A press's round ram must not turn. A hard-chromed rod, 11.9 mm in diameter, rides up and down with it, 57 mm behind its axis. Your part steadies that rod where it passes through the head plate.

The plate is steel, 10 mm thick, with an 18 H7 hole chamfered 0.5 mm at the top. At the bottom of the stroke the rod's upper end is 2 mm above the plate's top; from there it rises 125 mm. Above the plate, the cylinder's flat side stands 19.5 mm from the rod's axis. Nothing may stand out below the plate, where fingers can reach.

Speed is 300 mm/s, about 15 strokes a minute, with a slight side load. The air is dusty, and someone oils the rod once a week. Yearly need: 300.

Weekly oil and a chromed rod suit phosphor bronze. I turn the seat, flange and bore in one chucking, so that they share an axis.

The seat is 18.04 mm, a press fit in the H7 hole, with a tapered lead at its lower end. It is 9.5 mm long and so ends 0.5 mm inside the plate. A flange 36 mm across and 4 mm thick sets the depth and clears the cylinder by 1.5 mm.

The bore is 12 mm. Its 0.1 mm of play, at 57 mm, lets the ram turn 0.1 degree.

An oil groove, 13 mm in diameter and 2 mm wide, starts level with the plate's top. At the bottom of the stroke the rod's end is just at the groove's upper edge, so 9 mm of plain bore below still holds it.

The model, in CadQuery:

```python
"""Guide bush."""

import cadquery as cq

EDGE = 0.5  # usual chamfer
GUIDE_D = 12
GUIDE_SEAT_D, GUIDE_PRESS, GUIDE_SEAT_L = 18, 0.04, 9.5
GUIDE_FLANGE_D, GUIDE_FLANGE_H = 36, 4
GREASE_GROOVE_D, GREASE_GROOVE_W = 13, 2

bore, seat, flange = GUIDE_D / 2, (GUIDE_SEAT_D + GUIDE_PRESS) / 2, GUIDE_FLANGE_D / 2
bush = (
    cq.Workplane("XZ")
    .polyline([
        (bore, EDGE - GUIDE_SEAT_L), (bore + EDGE, -GUIDE_SEAT_L), (seat - 0.4, -GUIDE_SEAT_L), (seat, 1 - GUIDE_SEAT_L),
        (seat, 0), (flange, 0), (flange, GUIDE_FLANGE_H), (bore, GUIDE_FLANGE_H),
    ])
    .close()
    .revolve(360, (0, 0), (0, 1))
    .faces(">Z").edges().chamfer(EDGE)
)
groove = cq.Workplane("XY").circle(GREASE_GROOVE_D / 2).extrude(GREASE_GROOVE_W)

result = bush.cut(groove)
```
